One of a pair of links that pull a spring as an oven door opens. Datum: crank pin axis, and the hinge's middle plane.

- Crank pin at 0, riveted to the link. There the link lies beside a 4 mm arm, its inner face 2.2 mm from the middle plane.
- Sliding pin, 6 mm, at 55 mm.
- From 11 mm on, a latch and a roller up to 6.8 mm wide pass between the links, so the inner face must be 3.6 mm from the middle plane. Outside, a moving part starts at 5.3 mm.
- A 3.3 mm cross-rod sweeps over the link. Its centre passes 4.8 mm above the pins' line at 30.3 mm, 3.1 at 32.5, 2.7 at 36.2, 3.0 at 40.2 and 4.2 at 46.1.
- Pull: 2,000 N at worst.
- 300,000 of each hand a year; greased, 130 °C.

Between 3.6 and 5.3 mm there is room for a plate of 1.5 mm with 0.2 to spare. The inner face has to move out by 1.4 mm, so the link is joggled at 20°, starting 6 mm from the crank pin. The other hand is the same blank joggled the opposite way.

A straight link 10 mm wide would hit the cross-rod. I scoop the upper edge with a 22 mm radius and let the lower edge bulge, which keeps 8 mm of width and about 0.4 mm of clearance at the closest point. The scoop puts the section's middle 3.7 mm off the line of pull: 2,000 / 12 + 2,000 × 3.7 / 16 = 630 MPa at its edge. That rules out soft strip, so the link is C45, hardened and tempered to 40 HRC, where it yields at about 1,000 MPa (the usual 490 MPa would not do), then blackened.

The holes are 4.7 mm for the crank pin's riveted end and 6.2 mm for the sliding pin.

The part in CadQuery (millimetres):

```python
"""Link. z = 0 is its inner face at the crank pin, 2.2 mm from the hinge's middle plane; +z points away from that plane."""

from math import radians, tan
import cadquery as cq

PLAY = 0.2  # of a pin in its punched hole, and beside a piece that turns
ARM_T = 4
LATCH_T = 1
LINK, LINK_W, LINK_T, JOGGLE_X, JOGGLE_ANGLE, JOGGLE_R = 55, 10, 1.5, 6, 20, 3
BOW_AT, BOW_R, BOW_W = (-17, 0.3), 22, 8  # from the sliding pin
CRANK_PIN_TENON = 4.5
SLIDING_PIN_D = 6
FORK = ARM_T + 2 * PLAY
ROLLER_W = ARM_T + 2 * (LATCH_T + 2 * PLAY)
LINKS_APART = ROLLER_W + 2 * PLAY
JOGGLE = (LINKS_APART - FORK) / 2


def link_plan(length):
    bow_x, bow_y = length + BOW_AT[0], BOW_AT[1]
    plan = (
        cq.Workplane("XY")
        .polyline([(0, 0), (bow_x, bow_y + LINK_W / 2 - BOW_W), (length, 0)])
        .close()
        .offset2D(LINK_W / 2)
        .extrude(LINK_W, both=True)
    )
    openings = (
        cq.Workplane("XY")
        .circle((CRANK_PIN_TENON + PLAY) / 2)
        .moveTo(length, 0).circle((SLIDING_PIN_D + PLAY) / 2)
        .moveTo(bow_x, bow_y + BOW_R).circle(BOW_R)
        .extrude(LINK_W, both=True)
    )
    return plan.cut(openings)


ramp_end = JOGGLE_X + JOGGLE / tan(radians(JOGGLE_ANGLE))
skew, outer_r = LINK_T * tan(radians(JOGGLE_ANGLE / 2)), JOGGLE_R + LINK_T
corners = [
    (-LINK_W, 0, 0), (JOGGLE_X + skew, 0, outer_r), (ramp_end + skew, JOGGLE, JOGGLE_R),
    (LINK + LINK_W, JOGGLE, 0), (LINK + LINK_W, JOGGLE + LINK_T, 0),
    (ramp_end, JOGGLE + LINK_T, outer_r), (JOGGLE_X, LINK_T, JOGGLE_R), (-LINK_W, LINK_T, 0),
]
link = (
    cq.Workplane("XZ")
    .polyline([(x, z) for x, z, _ in corners])
    .close()
    .extrude(LINK_W, both=True)
)
for x, z, radius in corners:
    if radius:
        link = link.edges(cq.selectors.NearestToPointSelector((x, 0, z))).fillet(radius)

result = link.intersect(link_plan(LINK))
```
